Two hobby servos form one link of a robot's leg, and this plate closes their bottoms, ties them together and carries the pivots opposite their outputs; 40 are needed a year. With the datum on the knee axis in the plane of the servo bottoms, one case covers x -10.35 to 30.35 and y ±10, the other x ±10 and y 10.4 to 51.1; their axes are at (0, 0) and (0, 40.75), and M2 case screws at (27.65, ±7.3) and (±7.3, 13.1) find thread 24.4 to 30 mm inside. An 8.8 mm bush with an M3 screw stands on each axis, its foot 4.8 mm outside the datum plane, the forks need everything but the bushes to stay within 5.9 mm of that plane, a crossbar passes 14.5 mm from the knee axis round the corner at -x, -y, and landings put about 50 N sideways on a bush.

The plate is an L that follows both cases, printed in PLA with its outer face on the bed.

Its 5.6 mm thickness is a stack: a 0.8 mm seat that centres the bush, a 4 mm brass insert, and a 0.8 mm shoulder for the insert to stop on. That stays inside the 5.9 allowed. The seat takes the side load, so the screw only clamps.

A lip 1.6 mm high, 0.1 mm clear of the cases, locates the plate on the servos. Four M2 x 32 screws hold it. Their heads are sunk 2.8 mm, which leaves 2.8 mm of plate under them and lets the tips reach 29.2 mm, for 4.8 mm of thread.

The corner next to the crossbar has an 8 mm radius. Left square it would reach 16 mm from the knee axis and strike the bar; rounded, it reaches 12.7.

The part in CadQuery (millimetres):

```python
"""Leg plate A."""

import cadquery as cq

PLAY = 0.2  # between one servo's trimmed lug and the other's case; the lip leaves half of it on each side of a case
LEAD_IN = 0.4
SERVO_L, SERVO_MID, SERVO_HALF = 40.7, 10, 10
SERVO_NEAR, SERVO_FAR = SERVO_L / 2 - SERVO_MID, SERVO_L / 2 + SERVO_MID
LUG_STUB = 0.2
CASE_INSET = 2.7
FAR_CASE = [(SERVO_FAR - CASE_INSET, s * (SERVO_HALF - CASE_INSET)) for s in (-1, 1)]
CLEAR = {2: 2.4, 2.2: 2.5, 2.5: 2.9, 2.9: 3.3, 3: 3.4}
INSERT_L = 4
IDLER_T = 5.6
SEAT_D, SEAT_DEPTH = 8.9, 0.8  # the seat that centres a bush and takes its side load
LINK = SERVO_FAR + LUG_STUB + PLAY + SERVO_HALF
PLATE_RIM, PLATE_NOSE, PLATE_SINK, PLATE_LIP = 1.3, 2.5, 2.8, 1.6


def span(u0, u1, v0, v1, height):
    """A block between limits, standing on the XY plane."""
    return cq.Workplane("XY", origin=(u0, v0, 0)).box(u1 - u0, v1 - v0, height, centered=False)


def pivot_seat(z):
    """In a wall IDLER_T thick: the bush's seat, the insert's hole with a shoulder to stop on, and room for the screw's tip."""
    seat_r, hole_r, tip_r = SEAT_D / 2, (3 + 1) / 2, CLEAR[3] / 2
    seat_mouth, hole_mouth = (SEAT_D + LEAD_IN) / 2, (3 + 1.6) / 2
    return (
        cq.Workplane("XZ", origin=(0, 0, z))
        .polyline([
            (0, 0),
            (seat_mouth, 0),
            (seat_r, seat_mouth - seat_r),
            (seat_r, SEAT_DEPTH),
            (hole_mouth, SEAT_DEPTH),
            (hole_r, SEAT_DEPTH + hole_mouth - hole_r),
            (hole_r, SEAT_DEPTH + INSERT_L),
            (tip_r, SEAT_DEPTH + INSERT_L),
            (tip_r, IDLER_T),
            (0, IDLER_T),
        ])
        .close()
        .revolve(360, (0, 0), (0, 1))
    )


def upright(points):
    """Places on the upright servo of a thigh or shank, in the frame of its knee servo."""
    return [(y, LINK - x) for x, y in points]


LEG_PLATE_SCREWS = FAR_CASE + upright(FAR_CASE)  # each servo stays shut on its other two


def make_leg_plate_a():
    """Covers the bottoms of both servos, which its lip locates it on, and carries their pivots."""
    rim, seat = SERVO_HALF + PLATE_RIM, SERVO_HALF + PLAY / 2
    nose, top = SERVO_FAR + PLATE_NOSE, LINK + SERVO_NEAR + PLATE_RIM
    bottom = cq.Workplane("XY", origin=(0, 0, -IDLER_T))
    plate = (
        bottom
        .polyline([(-rim, -rim), (nose, -rim), (nose, rim), (rim, rim), (rim, top), (-rim, top)])
        .close()
        .extrude(IDLER_T + PLATE_LIP)
    )
    plate = plate.edges("|Z").edges("not (<X and <Y)").fillet(1.5)
    plate = plate.edges("|Z").edges("<X and <Y").fillet(8)
    plate = (
        plate
        .cut(span(-rim, SERVO_FAR + PLAY / 2, -seat, seat, PLATE_LIP))
        .cut(span(-seat, seat, 0, LINK + SERVO_NEAR + PLAY / 2, PLATE_LIP).edges("|Z").fillet(1))
        .cut(span(-rim, 0, -rim, rim, PLATE_LIP))
    )
    plate = (
        plate
        .copyWorkplane(bottom)
        .pushPoints(LEG_PLATE_SCREWS)
        .circle(CLEAR[2] / 2)
        .cutBlind(IDLER_T)
        .copyWorkplane(bottom)
        .pushPoints(LEG_PLATE_SCREWS)
        .circle(4.4 / 2)
        .cutBlind(PLATE_SINK)
    )
    pivot = pivot_seat(-IDLER_T)
    return plate.cut(pivot).cut(pivot.translate((0, LINK, 0)))


result = make_leg_plate_a()
```
